- Shuts the throat between a hot furnace and the chamber above it, so that a seed crystal can be changed over the melt.
- Datum: the seat's plane and the throat's axis. The throat is 170 across. An O-ring, 180 inside with a 5 mm cord, lies in the seat.
- Worst load: air above, near vacuum below, 0.1 MPa.
- An arm, 16 thick, carries the part from above. It has a 17 mm hole on the axis and a 5 mm cross pin at 27 mm. The part must settle on the seat by itself.
- The arm turns about a shaft 125 from the axis, driven with 12 N m, and swings up by 90°. There the box is 218 wide.
- Two thin radiation shields hang below on a central M8 screw that reaches 11.6 mm into the part.
- Argon, silicon monoxide, heat from below.
- 20 a year, one in each furnace.

The O-ring is 190 mm across its outside and the box allows 218 mm, so the disc is 200 mm.

With air above, 0.1 MPa presses on a 185 mm circle with 2.7 kN. At 12 mm thickness the plain disc sees about 1.24 x 0.1 x 92.5² / 12² = 7 MPa, so it stays flat on the ring. It weighs some 3 kg, and lifting it takes 3 x 9.81 x 0.125 = 3.7 N m of the drive's 12.

A rigid joint would lift one side off the seat at the smallest error. So a 16 mm stem stands in the arm's 17 mm hole and hangs on the cross pin. Below it a 30 mm hub stops 0.5 mm short of the arm. The disc can rock by about two degrees each way, and no further.

The hub also gives depth for the shields' M8 thread, which is blind, so nothing leaks through the disc.

The part is turned from 304L and left bare, for a clean sealing face in vacuum.

The part in build123d (millimetres):

```python
"""Flap. It rocks two degrees each way on its pin, so that it meets the seat's ring all round."""

from build123d import *

FLAP_Z = 2167
FLAP_D = 200
SEAT_Z = 2140
PITCH = {3: 0.5, 4: 0.7, 5: 0.8, 6: 1, 8: 1.25, 10: 1.5, 12: 1.75, 16: 2}
CUT = Mode.SUBTRACT
PLANES = {"X": Plane.YZ, "Y": Plane.XZ, "Z": Plane.XY}
CENTRE = ((0, 0),)


def pad(sketch, a, b, axis="Z", mode=Mode.ADD):
    """Extrudes a sketch from a to b along the axis."""
    low, high = sorted((a, b))
    plane = PLANES[axis].offset(-high if axis == "Y" else low)
    extrude(plane * sketch, high - low, dir=plane.z_dir, mode=mode)


def outline(points):
    """A closed outline; a third number rounds that corner."""
    with BuildSketch(mode=Mode.PRIVATE) as s:
        with BuildLine():
            Polyline(*[p[:2] for p in points], close=True)
        make_face()
        for p in points:
            if len(p) > 2:
                fillet(s.vertices().sort_by_distance((p[0], p[1], 0))[0], p[2])
    return s.sketch


def rod(d, a, b, at=CENTRE, axis="Z", mode=Mode.ADD):
    with BuildSketch(mode=Mode.PRIVATE) as s:
        with Locations(*at):
            Circle(d / 2)
    pad(s.sketch, a, b, axis, mode)


def drill(d, a, b, at=CENTRE, axis="Z"):
    rod(d, a, b, at, axis, CUT)


def tap(m, face, end, at=CENTRE, axis="Z"):
    """Blind threads from the face to end; the core is drilled three pitches deeper."""
    drill(m, face, end, at, axis)
    drill(round(m - PITCH[m] + 0.01, 1), face, end + 3 * PITCH[m] * (1 if end > face else -1), at, axis)


def turned(profile, at=Location(), mode=Mode.ADD, arc=360):
    """Revolves an outline of (r, z) about the place's z."""
    revolve(at * (Plane.XZ * outline(profile)), Axis.Z.located(at), arc, mode=mode)


def stepped(z, *steps, at=Location(), mode=Mode.ADD):
    """A stepped round from z; each step is (diameter, the z where it ends)."""
    profile = [(0, z)]
    for d, end in steps:
        profile += [(d / 2, z), (d / 2, end)]
        z = end
    turned(profile + [(0, z)], at, mode)


FLAP_DROP = FLAP_Z - SEAT_Z

with BuildPart() as p:
    stepped(0, (FLAP_D, 12), (30, FLAP_DROP - 8.5), (16, FLAP_DROP + 8))
    drill(4.97, -8, 8, [(0, FLAP_DROP)], "Y")
    tap(8, 0, 14)

result = p.part
```
